Design the plate that closes the rear end of a drill rig's frame. The rig is also towed by it.

- Two frame sides, 50 mm thick with outer faces at ±450 from the middle, butt against its front face from 640 to 980 above the floor.
- A deck rests on its top edge, at 980.
- Side skirts, with inner faces at ±1,088, close its ends. Their lower corners are at 590.
- Towing shackles need a 70 mm eye on each side, 650 from the middle and 720 high. One eye alone must pull the 24 t rig up 1 in 7: 42 kN with rolling drag.
- Drilling water enters 250 right of the middle, 800 high, through hose stubs of 60 mm outside and 54 inside on both faces.
- One per rig, 40 a year; knocks from rock and loaders.

Towing on one eye decides the thickness. The eye is 200 mm outboard of the frame side, so 42 kN bends the plate with 8.4 kNm. At 380 mm high and 30 thick, its section modulus is 57 cm³ and the stress 147 MPa, less than half of what S355 yields at. With 20 mm it would be 331 MPa, too near the limit for a part that gets knocked.

So the plate is one flame-cut piece of 30 mm S355, 2,176 × 380 mm, fitting between the skirts and under the deck. The lower edge is at 600, which leaves 40 mm of plate beneath each towing lug for its weld.

The eyes are in upright lugs of 25 mm S355, 160 mm high, welded to the rear face with 10 mm fillets all round. Plain 70 mm holes in the plate would leave no welded lugs to tear off, but they couldn't be used for towing: the plate stands square to the pull, so a shackle's pin would lie along it, and a shackle must not be loaded that way. Each eye is 80 mm behind the face, with at least 45 mm of steel round it. A straight pull of 42 kN puts 19 MPa on the 2 × 45 × 25 mm of steel beside the eye, and as much on the two upright fillets, 160 mm long with a throat of 7 mm. A 54 mm hole matches the bore of the water stubs, which are welded round it on both faces.

The part in build123d (millimetres):

```python
"""Tail plate."""

from build123d import *

SIDES = (-1, 1)
CUT = Mode.SUBTRACT
HALF_WIDTH = 1100
WEB_T = 30
TOW_LUG_T = 25
DECK_T = 20
LOWER_Z = 1000
SKIRT_T = 12
SOCKET_BORE = 54
WATER_INLET = (-250, 800)


def outline(*corners):
    """A polygon whose corners (x, y, r) are rounded."""
    face = Face(Wire.make_polygon([c[:2] for c in corners]))
    for x, y, r in (c for c in corners if len(c) > 2):
        face = face.fillet_2d(r, [face.vertices().sort_by_distance((x, y, 0))[0]])
    return face if face.normal_at().Z > 0 else -face


def mirrored(*half):
    """Corners on the +x side, followed by their mirror images."""
    return [*half, *((-c[0], *c[1:]) for c in half[::-1] if c[0])]


def circles(d, points, mode=CUT):
    """Holes in the sketch in hand."""
    with Locations(*points):
        Circle(d / 2, mode=mode)


with BuildPart() as p:
    with BuildSketch(Plane.YZ):
        add(outline(*mirrored((HALF_WIDTH - SKIRT_T, 600), (HALF_WIDTH - SKIRT_T, LOWER_Z - DECK_T))))
        circles(SOCKET_BORE, [WATER_INLET])
    extrude(amount=WEB_T)
    for s in SIDES:  # towing lugs, welded to the rear face; a shackle's pin lies across the pull
        with BuildSketch(Plane.XZ.offset(s * 650)):
            add(outline((0, 640), (0, 800), (-160, 800, 75), (-160, 640, 75)))
            circles(70, [(-80, 720)])
        extrude(amount=TOW_LUG_T / 2, both=True)

result = p.part
```
